- Takes the last gear stage's torque out of a gearbox and carries a car wheel.
- Datum: the gearbox's wheel-side face, inward positive.
- Wheel: its socket fits a 5.5 mm round with flats 3.7 mm apart, from −9.1 to −1.2 mm. The far end must offer the same fitting, ending at 27.9 mm.
- Bearings: plain ABS bores from −0.3 to 7.9 mm, widening inward from 5.72 to 5.89 mm, and from 17.0 to 18.8 mm, narrowing from 5.76 to 5.72 mm.
- A loose gear turns on the shaft between 8.0 and 14.3 mm; its bore widens inward from 5.89 to 6.02 mm.
- Driver: 12-tooth pinion, module 0.5, 20°, shifted +0.3, on an axis 12 mm away; ratio 3:1. Space for the mating wheel is 14.3 to 17.0 mm.
- Loads: 0.08 N m at stall, 200 rpm; 38 N across the axle at −15.7 mm when someone leans on the car.
- Greased once. Make 20,000 a year.

Shaft and 36-tooth wheel are one acetal moulding. That saves a joint that would have to carry the full 0.08 N m, and acetal runs dry or greased in ABS.

The worst section is the shoulder where the flats begin: 38 × 14.5 = 551 N mm on 10.4 mm³ is 53 MPa, against about 65. The diameter is fixed by the wheel, so the flats run out in a 0.6 mm radius to ease that corner.

A solid 5.5 mm bar would sink as it cools. A 1.9 mm hole from each end leaves 0.9 mm of wall under the flats and about 2 mm elsewhere, with a 1.6 mm web in the middle. The round part tapers at 0.6° toward each end, so it leaves the mould. The gear is 2.5 mm wide and shifted −0.3 to suit its pinion at 12 mm. Both tips have a 0.3 mm chamfer to start the wheel.

The part in CadQuery (millimetres):

```python
"""Output shaft."""

import math
import cadquery as cq

RIB_DRAFT = 0.6  # the shaft's round part and the holes in its ends
CASE_T = 18.8
SPLIT = CASE_T / 2
SHAFT_D, SHAFT_FLATS, SHAFT_OUT, FLAT_L, SHAFT_CORE = 5.5, 3.7, 9.1, 7.9, 1.9  # TT gear motor shaft
FLAT_BLEND = 0.6  # where a flat runs out into the shoulder
MODULE, PRESSURE, BACKLASH, ROOT_R = 0.5, math.radians(20), 0.1, 0.15
LARGE_WHEEL = (36, -0.3, 1.1, 1.2)
OUTPUT_Z = (14.4, 16.9)


def slope(angle):
    return math.tan(math.radians(angle))


def taper_pin(d, z, height, angle):
    """A round boss or core pin, d across at its foot on height z; a negative height hangs down."""
    tip = d / 2 - abs(height) * slope(angle)
    way = math.copysign(1, height)
    return cq.Solid.makeCone(d / 2, tip, abs(height), cq.Vector(0, 0, z), cq.Vector(0, 0, way))


def journal():
    """The output shaft from its wheel end's shoulder to its gear, which has the mould's draft."""
    length = OUTPUT_Z[0] + SHAFT_OUT - FLAT_L
    return taper_pin(SHAFT_D + 2 * length * slope(RIB_DRAFT), OUTPUT_Z[0], -length, RIB_DRAFT)


def involute(angle):
    return math.tan(angle) - angle


def tooth_angle(teeth, shift, r):
    """Half the angle that an involute tooth spans at radius r."""
    pitch = MODULE * teeth / 2
    thick = MODULE * (math.pi / 2 + 2 * shift * math.tan(PRESSURE)) - BACKLASH / 2
    return thick / (2 * pitch) + involute(PRESSURE) - involute(math.acos(min(pitch * math.cos(PRESSURE) / r, 1)))


def gear(teeth, shift, addendum, dedendum, z, width):
    """A spur gear with one tooth on +x."""
    pitch = MODULE * teeth / 2
    root, tip = pitch - MODULE * (dedendum - shift), pitch + MODULE * (addendum + shift)
    start = max(root, pitch * math.cos(PRESSURE))
    radii = [start + (tip - start) * f for f in (0, 0.2, 0.55, 1)]
    at = lambda r, a: (r * math.cos(a), r * math.sin(a))
    foot = tooth_angle(teeth, shift, start)
    step = 2 * math.pi / teeth

    outline = cq.Workplane("XY", origin=(0, 0, z)).moveTo(*at(root, -foot))
    for i in range(teeth):
        turn = i * step
        rise = [at(r, turn - tooth_angle(teeth, shift, r)) for r in radii]
        fall = [at(r, turn + tooth_angle(teeth, shift, r)) for r in reversed(radii)]
        outline = (
            outline.lineTo(*rise[0])
            .spline(rise[1:], includeCurrent=True)
            .threePointArc(at(tip, turn), fall[0])
            .spline(fall[1:], includeCurrent=True)
            .lineTo(*at(root, turn + foot))
            .threePointArc(at(root, turn + step / 2), at(root, turn + step - foot))
        )
    return (
        outline.close()
        .extrude(width)
        .edges("|Z")
        .filter(lambda e: math.hypot(e.Center().x, e.Center().y) < root + 0.001)
        .fillet(ROOT_R)
    )


low, high = OUTPUT_Z
length = CASE_T + 2 * SHAFT_OUT
spare = CASE_T + SHAFT_OUT - FLAT_L - high

flats = (
    cq.Workplane("XZ", origin=(0, 0, SPLIT))
    .rarray(SHAFT_FLATS + SHAFT_D, length, 2, 2)
    .rect(SHAFT_D, 2 * FLAT_L)
    .extrude(SHAFT_D, both=True)
    .edges("|Y")
    .fillet(FLAT_BLEND)
)

shaft = (
    cq.Workplane("XY", origin=(0, 0, -SHAFT_OUT))
    .circle(SHAFT_D / 2)
    .extrude(length)
    .cut(flats)
    .faces("<Z or >Z")
    .edges()
    .chamfer(0.3)
    .union(journal())
    .union(taper_pin(SHAFT_D + 2 * spare * slope(RIB_DRAFT), high, spare, RIB_DRAFT))
    .union(gear(*LARGE_WHEEL, low, high - low))
)
for z, way in ((-SHAFT_OUT, 1), (CASE_T + SHAFT_OUT, -1)):
    shaft = shaft.cut(taper_pin(SHAFT_CORE, z, way * (length / 2 - 0.8), RIB_DRAFT))

result = shaft
```
